Wanted: a hollow fastener that clamps a rubber gasket to a valve cup, while a small stem slides through it and coolant flows past the stem. Heights are from the cup's inner face, positive toward the gasket.

- Cup: 0.5 mm sheet, 5.5 mm hole. Round the hole the floor is sunk 0.8 mm inward and takes in 0.8 mm of the gasket's thickness; heights start from the inner face of this sunk part.
- Gasket: 2.5 mm thick when free, 5.5 mm bore, to be held at 2.1 mm, so its outer face lies at 2.6.
- A return valve disc seals on the gasket at a height of 3.0, on a bead 12.8 mm across. Nothing may touch it.
- Stem: 3.7 mm shank, needing at least 4 mm² of passage round it.
- On the cup's inner side, a light spring, 5.6 mm inside and 6.4 mm outside, rests on the part with up to 1 N. The stem's square collar, 5.4 mm over the corners, stops there too.
- Glycol coolant to 130 °C; 500,000 a year.

Brass C260 strip, 0.35 mm thick, draws into a fine tube and, once annealed, rolls over without splitting. The barrel is 5.1 mm outside and enters both 5.5 mm holes. Its 4.4 mm bore leaves π/4 × (4.4² - 3.7²) = 4.5 mm² round the stem.

The head is 8 mm across and spreads the clamp over the rubber. Its top lies at 2.95 mm, just under the return valve's sealing plane. The other end is rolled to 6.5 mm across, wide enough to carry the light spring and catch the collar's corners. That stretches the edge by 6.5 / 4.75 - 1 = 37%, hence a second anneal after the last draw, before rolling: the draw itself hardens the brass.

The barrel has no shoulder. The rolling tool's own stop therefore sets the gasket's squeeze, and that tool needs checking.

The model, in OpenSCAD:

```openscad
// Eyelet. A hollow rivet: its head squeezes the gasket, its bore guides the stem and is the return passage.
//
// The head is up. z = 0 is the outer face of the rolled end, 0.35 mm below the cup's inner face.

$fn = 96;

CUP_T = 0.5;
CUP_H = 7.3;
CUP_RIM_Z = 12;
SINK_H = 0.8;
LOWER_T = 1.7;
LOWER_SQUEEZE = 0.4;
EYELET_T = 0.35;
EYELET_D = 5.1;
EYELET_HEAD_D = 8;
EYELET_ROLL_D = 6.5;
LOWER_Z = CUP_RIM_Z + CUP_H;
FLOOR_Z = LOWER_Z - CUP_T;
DISH_Z = LOWER_Z + LOWER_T;
EYELET_Z = FLOOR_Z - SINK_H - EYELET_T;
EYELET_L = DISH_Z - LOWER_SQUEEZE - EYELET_Z;
EYELET_R = 1.5 * EYELET_T;
EYELET_WALL = (EYELET_D - EYELET_T) / 2;
t = EYELET_T;
radius = EYELET_R;

top = EYELET_L + t;
bend_r = EYELET_WALL + radius;  // where the bends run out into the flanges
bend_z = radius + t / 2;  // height of a bend, from the outer face of its flange

// points of a quarter arc of radius r about [x, z], from angle a to angle b
function arc(x, z, r, a, b) =
    let (n = $fn / 4)
    [for (i = [0:n]) let (w = a + (b - a) * i / n) [x + r * cos(w), z + r * sin(w)]];

rotate_extrude()
    polygon(concat(
        [[EYELET_ROLL_D / 2, 0]],
        arc(bend_r, bend_z, bend_z, 270, 180),
        arc(bend_r, top - bend_z, bend_z, 180, 90),
        [[EYELET_HEAD_D / 2, top], [EYELET_HEAD_D / 2, top - t]],
        arc(bend_r, top - bend_z, bend_z - t, 90, 180),
        arc(bend_r, bend_z, bend_z - t, 180, 270),
        [[EYELET_ROLL_D / 2, t]]
    ));
```
